This cover closes the chassis of an outdoor cleaning robot and carries its water jug; 50 are needed a year. Measured rearward from the front wall's outer face and sideways from the middle (minus is left, looking forward), the frame is 835 long and 412 wide, with a flat top. It offers M5 threads at 13, 160 and 820, ±175, and 12 mm wide supports centred at 160, 427 and 694. An aerial 46 mm across stands at 40, -12, and a rope eye with an 80 x 20 mm pad, long side across, at 820, 0; both stay on the frame when the cover lifts off. The jug's cradle needs M5 threads at 173, 279 and 319, ±150, and at 85, 385, 676, 750 and 798, ±175. The full jug puts 441 N on the area from 150 to 685.

The cover must carry a jug, yet lift off past an aerial and a rope eye. A flat laser-cut sheet of 5052 does this without a fold, since the supports beneath give the stiffness. Half the water, 220 N, lies on a clear span of 255 mm: 7 N m on 152 mm³ gives 46 MPa in 1.5 mm sheet, if the width between the side walls shares it.

The sheet is 839 x 424 mm, so it covers the frame's edges and reaches 6 mm past each side. A 50 mm hole clears the aerial. The rope eye gets a notch 84 mm wide, open to the rear. Six 5.5 mm holes meet the frame's threads. The cradle's sixteen holes are 6.4 mm, for pressed-in M5 nuts, because 1.5 mm of aluminium is too thin to tap.

The model, in CadQuery:

```python
"""Deck. The chassis' cover. Aerial and rope eye stay on the frame, and look through it.

x runs rearward, with the front wall's outer face at x = 235; y runs to the right from the middle; the underside lies at z = 173.
"""

import cadquery as cq

SIDES = (-1, 1)
CLEAR = {3: 3.4, 4: 4.5, 5: 5.5, 6: 6.6, 8: 9.0, 10: 10.5}  # ISO 273
CLINCH = {4: (5.4, 7.9, 2), 5: (6.4, 8.7, 2), 6: (8.7, 11, 4)}  # self-clinching nuts: hole, body, height
FRONT_X = 235
REAR_X = 1070
FRAME_Z = 173
BAR_XS = [395 + 267 * k for k in range(3)]
TETHER_X = REAR_X - 15
PAD_L = 80
PAD_W = 20
DECK_T, DECK_U = 1.5, 212
RAIL_SCREW_U = 175
LIP_SCREWS = [(FRONT_X + 13, s * RAIL_SCREW_U) for s in SIDES]
DECK_SCREWS = LIP_SCREWS + [(x, s * RAIL_SCREW_U) for x in (BAR_XS[0], TETHER_X) for s in SIDES]
RAIL_SCREW_XS, BRACKET_SCREW_X = (320, 620, 985), 1033
JUG_X = 385
JUG_L = 535
STOP_X, CATCH_X = JUG_X - 1, JUG_X + JUG_L + 1
STOP_SCREW_XS = (24, 130, 170)
STOP_SCREW_U = 150
CATCH_FOOT = 20
AERIAL, AERIAL_PAD = (275, -12), 50


def panel(xs, ys, radius):
    """A plate between two pairs of limits, with rounded corners."""
    return (
        cq.Workplane("XY", origin=(0, 0, FRAME_Z))
        .moveTo(sum(xs) / 2, sum(ys) / 2)
        .rect(xs[1] - xs[0], ys[1] - ys[0])
        .extrude(DECK_T)
        .edges("|Z")
        .fillet(radius)
    )


def about(middle, size):
    return middle - size / 2, middle + size / 2


STOP_SCREWS = [(STOP_X + x, s * STOP_SCREW_U) for x in STOP_SCREW_XS for s in SIDES]
CATCH_SCREWS = [(CATCH_X - CATCH_FOOT / 2, s * RAIL_SCREW_U) for s in SIDES]
RAIL_SCREWS = [(x, s * RAIL_SCREW_U) for s in SIDES for x in (*RAIL_SCREW_XS, BRACKET_SCREW_X)]

result = (
    panel((FRONT_X - 2, REAR_X + 2), (-DECK_U, DECK_U), 4)
    .pushPoints(DECK_SCREWS)
    .circle(CLEAR[5] / 2)
    .cutBlind(DECK_T)
    .pushPoints(STOP_SCREWS + CATCH_SCREWS + RAIL_SCREWS)
    .circle(CLINCH[5][0] / 2)
    .cutBlind(DECK_T)
    .pushPoints([AERIAL])
    .circle(AERIAL_PAD / 2)
    .cutBlind(DECK_T)
    .cut(panel((TETHER_X - PAD_W / 2 - 2, REAR_X + 10), about(0, PAD_L + 4), 5))
)
```
